The turning output half of a robot joint's reducer: it drives the arm and reaches through two orbiting discs to a rear plate. Datum: output face, z = 0; x runs through the cranks.

- Arm: pilots 135 h7, and 47 H7 (spigot 4 long); M14 threads at radius 42 on ±y and radius 48.5, 35° either side; 5 mm pin at y = −30.5.
- Seal lip on the 135, z = 9 to 18.
- 38 balls of 9.5 on a 130 circle, z = 26, 40° contact, no inner ring; 15.8 kN.
- At x = ±36: gears 55.5 across, z = 4 to 12 with clips; bearing cups 35 x 10 from z = 19.25.
- Discs, z = 32 to 54: six 24 mm holes on radius 42.5, at 90° and 270° and 42° either side, orbiting 1.25.
- Rear plate at z = 54: M10 screws at the outer four spots, 10 mm taper pins at the middle two.
- Centre shaft: 22.5 mm.
- Torque 1,000 N m starting, 2,000 in a stop, half from the rear plate.
- 12,000 a year.

Posts, pockets and a thick disc in one piece, 12,000 times a year, suit a closed-die forging; a sand casting's pores under the balls would make the raceway flake. 42CrMo4 is quenched and tempered for the posts, then induction hardened to 56 HRC at the ball raceway and the seal track. The raceway is ground straight into the part, which leaves 6.7 mm of steel outside the bearing cups.

Each disc hole leaves a free radius of 12 − 1.25 = 10.75, so the posts are 20 mm across with 0.75 to spare. At starting torque each carries 500 / (6 × 0.0425) = 2 kN. Their roots have 1.5 fillets, since the load there reverses.

The gear pockets are 59 wide and 14 deep, which clears the teeth by 1.75 and the clips by 2. Below them a 5.25 mm floor with a 29 mm hole backs each cup.

The M14 threads are 20 deep and stand 4 mm clear of the pockets. The centre bore is 32. The taper pin holes are finished through both halves together, so the pair stays matched.

The part in build123d (millimetres):

```python
"""Output carrier."""

import math
from build123d import *

EDGE, SMALL_EDGE = 0.5, 0.3  # chamfers on edges and lead-ins
CORNER_R = 0.8  # in the carrier halves' turned corners
DRILL_POINT = 118
MESH_FRONT, MESH_REAR = 32, 54  # the discs and posts lie between these
MESH_W = MESH_REAR - MESH_FRONT
CENTRE_BORE_D = 32
CRANK_R = 36
CRANK_SPOTS = [(CRANK_R, 0), (-CRANK_R, 0)]
BALL_D = 9.5
BALL_CIRCLE_R = 65
BALL_SET_IN = 6  # from the outer ring's thick end
CONTACT_ANGLE = 40
RACE_R = 4.94
RACE_SHOULDER_R = 64
RACE_OFF_R = (RACE_R - BALL_D / 2) * math.cos(math.radians(CONTACT_ANGLE))
RACE_OFF_Z = (RACE_R - BALL_D / 2) * math.sin(math.radians(CONTACT_ANGLE))
RACE_CENTRE_R = BALL_CIRCLE_R + RACE_OFF_R
RACE_FLOOR_R = RACE_CENTRE_R - RACE_R
FRONT_RACE_Z = MESH_FRONT - BALL_SET_IN + RACE_OFF_Z
TAPER_T = 11.75
WASHER_T = 1
FRONT_CUP_Z = MESH_FRONT - WASHER_T - TAPER_T
OUTPUT_D = 135  # h7; the seal runs on it
OUTPUT_EDGE = 0.8
OUTPUT_L = 20
POCKET_D = 59
POCKET_DEPTH = 14
POCKET_CORNER_R = 1
SPIGOT_D, SPIGOT_DEPTH = 47, 5  # H7
WELL_D = 40
CUP_SHOULDER_D = 29
CUP_SEAT_D = 34.97  # P7
OUTPUT_M, OUTPUT_PITCH, OUTPUT_MOUTH_D = 14, 2, 15
OUTPUT_THREAD_L, OUTPUT_DRILL_L = 20, 25
OUTPUT_MID_R, OUTPUT_SIDE_R, OUTPUT_SIDE_ANGLE = 42, 48.5, 35
LOCATOR_D, LOCATOR_R = 5, 30.5
LOCATOR_L = 8
POST_D, POST_R, POST_ANGLE, POST_FILLET = 20, 42.5, 42, 1.5
SCREW_M = 10
SCREW_PITCH = 1.5
SCREW_THREAD_L, SCREW_DRILL_L = 18, 21
DOWEL_D = 10
DOWEL_TAPER = 1 / 50
DOWEL_GRIP = 0.02  # on the diameter: the pin is driven 1 past where it first seats
DOWEL_IN_POST, DOWEL_HOLE_L, DOWEL_PILOT_D = 16, 18, 9.7
DOWEL_Z = MESH_REAR - DOWEL_IN_POST
LENGTH = 76
DOWEL_SINK_D, DOWEL_SINK_Z = 12, 68


def polar(r, angle):
    return r * math.cos(math.radians(angle)), r * math.sin(math.radians(angle))


DOWEL_ANGLES = [90, 270]
SCREW_ANGLES = [a + side * POST_ANGLE for a in DOWEL_ANGLES for side in (-1, 1)]
DOWEL_SPOTS = [polar(POST_R, a) for a in DOWEL_ANGLES]
SCREW_SPOTS = [polar(POST_R, a) for a in SCREW_ANGLES]
OUTPUT_SPOTS = [polar(OUTPUT_SIDE_R if side else OUTPUT_MID_R, a + side * OUTPUT_SIDE_ANGLE) for a in DOWEL_ANGLES for side in (-1, 0, 1)]


def chamfered(*corners):
    """The points of a half section from its corners: (r, z), or (r, z, chamfer)."""
    points = []
    for k, (r, z, *edge) in enumerate(corners):
        if not edge:
            points.append((r, z))
            continue
        for r1, z1, *_ in (corners[k - 1], corners[(k + 1) % len(corners)]):
            share = edge[0] / math.hypot(r1 - r, z1 - z)
            points.append((r + (r1 - r) * share, z + (z1 - z) * share))
    return points


def half_section(*corners):
    with BuildSketch(Plane.XZ) as section:
        Polygon(*chamfered(*corners), align=None)
    return section.sketch


def circle_at(builder, r, z):
    return builder.edges().filter_by(GeomType.CIRCLE).sort_by(lambda edge: abs(edge.radius - r) + abs(edge.arc_center.Z - z))[0]


def point_length(d):
    return d / 2 / math.tan(math.radians(DRILL_POINT / 2))


def recess(d, depth, corner=0):
    """A flat-bottomed bore with a chamfered mouth, along +z."""
    with BuildPart() as tool:
        revolve(half_section((0, 0), (d / 2 + EDGE, 0), (d / 2, EDGE), (d / 2, depth), (0, depth)), Axis.Z)
        if corner:
            fillet(circle_at(tool, d / 2, depth), corner)
    return tool.part


def blind_hole(d, depth, drill_d, drill_depth, mouth_d):
    """A countersunk hole along +z, tapped or reamed to d, with the drilled end below it."""
    step = [(d / 2, depth), (drill_d / 2, depth)] if drill_d < d else []
    with BuildPart() as tool:
        revolve(half_section((0, 0), (mouth_d / 2, 0), (d / 2, (mouth_d - d) / 2), *step, (drill_d / 2, drill_depth), (0, drill_depth + point_length(drill_d))), Axis.Z)
    return tool.part


def dowel_seat(*heights):
    """Points (r, z) on the one taper that runs through the rear plate into a post."""
    return [((DOWEL_D - DOWEL_GRIP + (z - DOWEL_Z) * DOWEL_TAPER) / 2, z) for z in heights]


def dowel_hole():
    """It is countersunk on both sides of the joint, and counterbored from the rear."""
    end, pilot_r, sink_r = MESH_REAR - DOWEL_HOLE_L, DOWEL_PILOT_D / 2, DOWEL_SINK_D / 2
    with BuildPart() as tool:
        revolve(half_section(
            (0, end - point_length(DOWEL_PILOT_D)), (pilot_r, end), *dowel_seat(end, MESH_REAR - SMALL_EDGE), (DOWEL_D / 2 + EDGE, MESH_REAR),
            *dowel_seat(MESH_REAR + SMALL_EDGE, DOWEL_SINK_Z), (sink_r, DOWEL_SINK_Z), (sink_r, LENGTH), (0, LENGTH)), Axis.Z)
    return tool.part


with BuildPart() as carrier:
    revolve(half_section(
        (CENTRE_BORE_D / 2, 0), (OUTPUT_D / 2, 0, OUTPUT_EDGE), (OUTPUT_D / 2, OUTPUT_L, EDGE), (RACE_SHOULDER_R, OUTPUT_L),
        (RACE_SHOULDER_R, FRONT_RACE_Z), (RACE_FLOOR_R, FRONT_RACE_Z), (RACE_FLOOR_R, MESH_FRONT, EDGE), (CENTRE_BORE_D / 2, MESH_FRONT, EDGE)), Axis.Z)
    fillet(circle_at(carrier, RACE_SHOULDER_R, OUTPUT_L), CORNER_R)
    with Locations((0, 0, FRONT_RACE_Z)):
        Torus(RACE_CENTRE_R, RACE_R, mode=Mode.SUBTRACT)
    with BuildSketch(Plane.XY.offset(MESH_FRONT)):
        with Locations(*DOWEL_SPOTS, *SCREW_SPOTS):
            Circle(POST_D / 2)
    extrude(amount=MESH_W)
    chamfer(carrier.edges().group_by(Axis.Z)[-1], EDGE)
    roots = carrier.edges().filter_by(GeomType.CIRCLE).filter_by_position(Axis.Z, MESH_FRONT, MESH_FRONT)
    fillet([e for e in roots if abs(e.radius - POST_D / 2) < 0.01], POST_FILLET)

    # Output face: spigot, well, gear pockets, load threads and locating hole
    add(recess(SPIGOT_D, SPIGOT_DEPTH, CORNER_R), mode=Mode.SUBTRACT)
    add(recess(WELL_D, POCKET_DEPTH, CORNER_R), mode=Mode.SUBTRACT)
    with Locations(*CRANK_SPOTS):
        add(recess(POCKET_D, POCKET_DEPTH, POCKET_CORNER_R), mode=Mode.SUBTRACT)
        Hole(CUP_SHOULDER_D / 2)
    with Locations(*OUTPUT_SPOTS):
        add(blind_hole(OUTPUT_M, OUTPUT_THREAD_L, OUTPUT_M - OUTPUT_PITCH, OUTPUT_DRILL_L, OUTPUT_MOUTH_D), mode=Mode.SUBTRACT)
    with Locations((0, -LOCATOR_R)):
        add(blind_hole(LOCATOR_D, LOCATOR_L, LOCATOR_D, LOCATOR_L, LOCATOR_D + SMALL_EDGE), mode=Mode.SUBTRACT)

    # Inner side: cup seats, and the holes in the posts
    with Locations(*[Location((x, y, MESH_FRONT), (180, 0, 0)) for x, y in CRANK_SPOTS]):
        add(recess(CUP_SEAT_D, MESH_FRONT - FRONT_CUP_Z), mode=Mode.SUBTRACT)
    with Locations(*[Location((x, y, MESH_REAR), (180, 0, 0)) for x, y in SCREW_SPOTS]):
        add(blind_hole(SCREW_M, SCREW_THREAD_L, SCREW_M - SCREW_PITCH, SCREW_DRILL_L, SCREW_M + 2 * EDGE), mode=Mode.SUBTRACT)
    with Locations(*DOWEL_SPOTS):
        add(dowel_hole(), mode=Mode.SUBTRACT)

result = carrier.part
```
